An exoskeleton's arm turns about an upright pin at each shoulder. Datum: the top face of the uppermost lug; depths run down from it.

- The arm's shoulder block has lugs from 0 to 9.5 mm and 21 to 30.5 mm, bored 16 mm. The upper one has a recess of 25 mm, 4 mm deep, with the cone of a 118 degree drill under it.
- The yoke's two lugs lie between and below. Their plastic bushes have 16 mm bores, and the last flange ends at 42 mm.
- The pin must stay still in the block and turn in the bushes only.
- It goes in from above, ends flush there, and must come out again for repair. Leave about 0.3 mm of end play.
- Bending: up to 21 N m, with the load held forward.
- Every gram is worn; sweat reaches the joint. Twenty a year.

Turning from 6061 bar suits a round piece at twenty a year. Hard anodising gives the bushes a hard surface to run on and resists sweat.

The pin is hollow, 15.94 mm outside and 13 inside. If one section took the whole 21 N m, it would work at 21,000 / 222 = 95 MPa, well below the alloy's yield of about 275. Solid bar would add mass for strength that isn't needed.

The head is 25.06 mm across, a light press in the 25 mm recess, so the pin can't turn in the block. The shank has 0.06 mm of play and slides through lugs and bushes. The head's underside follows the drill's cone, and its top ends flush, with a shallow cup that takes out more metal.

Below the last bush, a groove of 15.2 mm takes a standard circlip over a 0.5 mm shim. It is placed for 0.3 mm of end play, and leaves a 1.5 mm land at the pin's end.

The part in build123d (millimetres):

```python
"""Swivel pin."""

from math import radians, tan
from build123d import *

LUG_T = 9.5
LUG_GAP = 1
FORK_SLOT = LUG_T + 2 * LUG_GAP
LINK_W = 2 * LUG_T + FORK_SLOT
LINK_STEP = LUG_T + LUG_GAP
HINGE_L = LINK_W + LINK_STEP
RECESS_D, HEAD_SINK, CLIP_SINK = 25, 4, 4.5     # the round openings in the cheeks, which take a pin's head or its circlip
PIN_D, PIN_BORE, PIN_PLAY, PIN_PRESS, CUP_D, CUP_DEPTH = 16, 13, 0.06, 0.06, 21, 3
SEAT_SLOPE = tan(radians(31))       # a sunk head lies on the cone that a 118 degree drill leaves
FLANGE_T = 1
SHIM_T = 0.5
CLIP_T = 1
GROOVE_D = 15.2
GROOVE_W = 1.1
PIN_LAND = 1.5
END_PLAY = 0.3
LEAD_IN = 0.3
WHEEL_BORE = 25
WHEEL_PILOT = 3


def turned(*profile):
    """A solid of revolution about z, from (radius, z) points."""
    with BuildPart() as part:
        with BuildSketch(Plane.XZ):
            Polygon(*profile, align=None)
        revolve(axis=Axis.Z)
    return part.part


def clip_at(sink):
    """The circlip's outer face on a pin whose inner bush lies in a recess so deep."""
    return sink - HINGE_L - FLANGE_T - END_PLAY - SHIM_T - CLIP_T


def pin_head(sunk):
    """A pin's head from the shank outward, and its mouth from the face inward, as (radius, z) points; z = 0 lies in the outer lug's outer face."""
    bore, shank = PIN_BORE / 2, (PIN_D - PIN_PLAY) / 2
    if sunk:
        head = (RECESS_D + PIN_PRESS) / 2
        return ([*((r, -HEAD_SINK - (RECESS_D / 2 - r) * SEAT_SLOPE) for r in (shank, head - LEAD_IN)),
                 (head, 1 - HEAD_SINK), (head, -LEAD_IN), (head - LEAD_IN, 0)],
                [(CUP_D / 2, 0), (CUP_D / 2, -CUP_DEPTH), (bore, -CUP_DEPTH - (CUP_D / 2 - bore) * SEAT_SLOPE)])
    seat, head = (PIN_D + PIN_PRESS) / 2, (WHEEL_BORE - PIN_PLAY) / 2
    return ([(shank, 0.5 - LUG_T), (seat, 1.5 - LUG_T), (seat, 0), (head - LEAD_IN, 0), (head, LEAD_IN), (head, WHEEL_PILOT - LEAD_IN), (head - LEAD_IN, WHEEL_PILOT)],
            [(bore + 1, WHEEL_PILOT), (bore, WHEEL_PILOT - 1)])


def pin(sunk, sink):
    """A hollow hinge pin with a groove for its circlip."""
    shank, groove = (PIN_D - PIN_PLAY) / 2, clip_at(sink)
    end, (head, mouth) = groove - PIN_LAND, pin_head(sunk)
    return turned((PIN_BORE / 2, end), (shank - LEAD_IN, end), (shank, end + 0.5), (shank, groove), (GROOVE_D / 2, groove), (GROOVE_D / 2, groove + GROOVE_W),
                  (shank, groove + GROOVE_W), *head, *mouth)


PIN_SIZES = {"Swivel pin": (True, 0), "Shoulder pin": (True, CLIP_SINK), "Elbow pin": (False, CLIP_SINK)}

result = pin(*PIN_SIZES['Swivel pin'])
```
